Below each high-voltage fuse a conductor joins the fuse's clip to the outgoing cable. Datum: the fuse's axis and the underside of its lower cap, which is 45 across and 33 long; x to the right, z up. Above the cap the fuse's body is 67 across.

- Clip: 26 high, its back lies at x 32.5, two M6 screws at y ±7.5, z 19, its mid-height. They go on into an insulator, which carries the whole assembly.
- The fuse, 2 kg, must not slide down past z 0.
- Earthing tongue: bolts on a left-hand face at x -14, M6 at y -9, z -27.5 and -42.5.
- Cable lug: same face, M10 at y 0, z -77, tightened to 50 Nm.

The neighbouring phases are 210 away and need 120 of air, so stay within 45 of the axis in y. Current is 100 A, and 2 kA for 1 s when earthed. Indoors, 2400 a year.

One bent bar can do all four jobs, which saves joints in the current path. I use round-edged copper bar, 40 × 6, bent on the flat and drilled.

It starts upright behind the clip, runs level under the fuse and drops to the lug. The level part has its top at z 0, so it is the fuse's stop as well. The drop has its left face at x -14 for tongue and lug, and ends 20 below the M10 hole.

Current does not set the section: beside the 11 mm hole it is 100 / (29 × 6) = 0.6 A/mm², and 11.5 at 2 kA. The width gives the lug a broad seat, and still leaves 170 to the next phase. The bends have a 6 inside radius, equal to the thickness.

The part in CadQuery (millimetres):

```python
"""Cable terminal. Carries the lower clip, stops the fuse and takes the cable's lug; the origin lies at the fuse's foot."""

import cadquery as cq


def grid(us, vs):
    return [(u, v) for u in us for v in vs]


def either(middle, half):
    return middle - half, middle + half


EDGE_R = 2
FUSE_BODY = 292
CAP_L = 33
FUSE_TOP = 910
FUSE_FOOT = FUSE_TOP - FUSE_BODY - 2 * CAP_L
CLIP_IN = 19
CLIP_HOLES = grid(either(0, 7.5), (0,))
BAR_U = 32.5
BAR_W = 40
BAR_T = 6
DROP_U = -14
TONGUE_Z = FUSE_FOOT - 35
LUG_Z = FUSE_FOOT - 77
TONGUE_BOLTS = grid((-9,), either(TONGUE_Z, 7.5))
BAR_TOP = CLIP_IN + 13.5
BAR_FOOT = LUG_Z - FUSE_FOOT - 20
INNER_R = BAR_T
OUTER_R = INNER_R + BAR_T


def holes(start, end, d, places):
    return (
        cq.Workplane("YZ", origin=(start, 0, 0))
        .pushPoints(places)
        .circle(d / 2)
        .extrude(end - start)
    )


# Round-edged copper bar, bent on the flat.
bar = (
    cq.Workplane("XZ")
    .moveTo(BAR_U, BAR_TOP)
    .lineTo(BAR_U, INNER_R)
    .tangentArcPoint((-INNER_R, -INNER_R))
    .lineTo(DROP_U + OUTER_R, 0)
    .tangentArcPoint((-OUTER_R, -OUTER_R))
    .lineTo(DROP_U, BAR_FOOT)
    .lineTo(DROP_U + BAR_T, BAR_FOOT)
    .lineTo(DROP_U + BAR_T, -OUTER_R)
    .tangentArcPoint((INNER_R, INNER_R))
    .lineTo(BAR_U - INNER_R, -BAR_T)
    .tangentArcPoint((OUTER_R, OUTER_R))
    .lineTo(BAR_U + BAR_T, BAR_TOP)
    .close()
    .extrude(BAR_W / 2, both=True)
    .faces("<Y or >Y")
    .edges()
    .filter(lambda edge: abs(edge.Length() - BAR_T) > 0.01)
    .fillet(EDGE_R)
)

result = (
    bar
    .cut(holes(BAR_U, BAR_U + BAR_T, 6.4, [(y, CLIP_IN + z) for y, z in CLIP_HOLES]))
    .cut(holes(DROP_U, 0, 6.4, [(y, z - FUSE_FOOT) for y, z in TONGUE_BOLTS]))
    .cut(holes(DROP_U, 0, 11, [(0, LUG_Z - FUSE_FOOT)]))
)
```
